- A hard contact point for the tilting plate of a hydraulic pump, used in three places.
- Two sit on the plate's arms, where flat-headed control pistons push on them. The third sits in the iron housing, where the plate's flat back comes to rest at full tilt.
- Datum: the seat face. Contact is 15 mm above it when both faces are parallel.
- Each place has a reamed 10.00 mm hole; the thinnest arm is 15 mm thick, and the housing's hole is 12 mm deep.
- The opposite face tilts from 17° one way to 1° the other, always about the plate's pivot.
- The machined seat in the housing is 28 mm across.
- Worst load: a 28 mm control piston at 350 bar, 616 mm² × 35 MPa = 21.6 kN.
- Works in mineral oil, with small rolling and sliding movements.
- Three per pump, 6,000 a year.

The opposite face tilts about one axis only, so the crown can be a cylinder parallel to that axis and bear along a line. Its radius is 20 mm. At 17° the contact moves 5.8 mm off centre, where the line is still 21 mm long. The pressure is √(21.6 kN × 115 GPa / (π × 20 × 21 mm²)) = 1.4 GPa. A ball-shaped crown of the same radius would see about 5 GPa and dent.

I turn the button from 16MnCr5, case-harden it 1.2 mm deep to 60 HRC and grind the crown, so the hard layer backs up the line of contact.

The head is 24 mm across. It fits the 28 mm seat and spreads the load to 21.6 kN / 374 mm² = 58 MPa, which iron and steel both carry.

The stem is 10.03 mm, a press fit in the 10.00 mm hole, which also keeps the crown from turning. It is 10 mm long, so one button suits all three places, and has a tapered lead.

The part in CadQuery (millimetres):

```python
"""Button. Its crown is a cylinder parallel to the pivot, and bears along a line."""

import cadquery as cq

BUTTON_R, BUTTON_H, ROLL_R, BUTTON_STEM_D, BUTTON_STEM_L, BUTTON_GRIP = 12, 15, 20, 10, 10, 0.03
ROLL_Z = BUTTON_H - ROLL_R
STEM_R = (BUTTON_STEM_D + BUTTON_GRIP) / 2
BUTTON = [(STEM_R - 0.5, -BUTTON_STEM_L), (STEM_R, 1.5 - BUTTON_STEM_L), (STEM_R, 0), (BUTTON_R, 0), (BUTTON_R, BUTTON_H + 0.5)]


def turned(outline):
    """Solid of revolution about z under an outline."""
    points = [(0, outline[0][1]), *outline, (0, outline[-1][1])]
    return cq.Workplane("XZ").polyline(points).close().revolve(360, (0, 0), (0, 1))


roll = cq.Workplane("XZ", origin=(0, 0, ROLL_Z)).circle(ROLL_R).extrude(2 * BUTTON_R, both=True)

result = turned(BUTTON).intersect(roll)
```
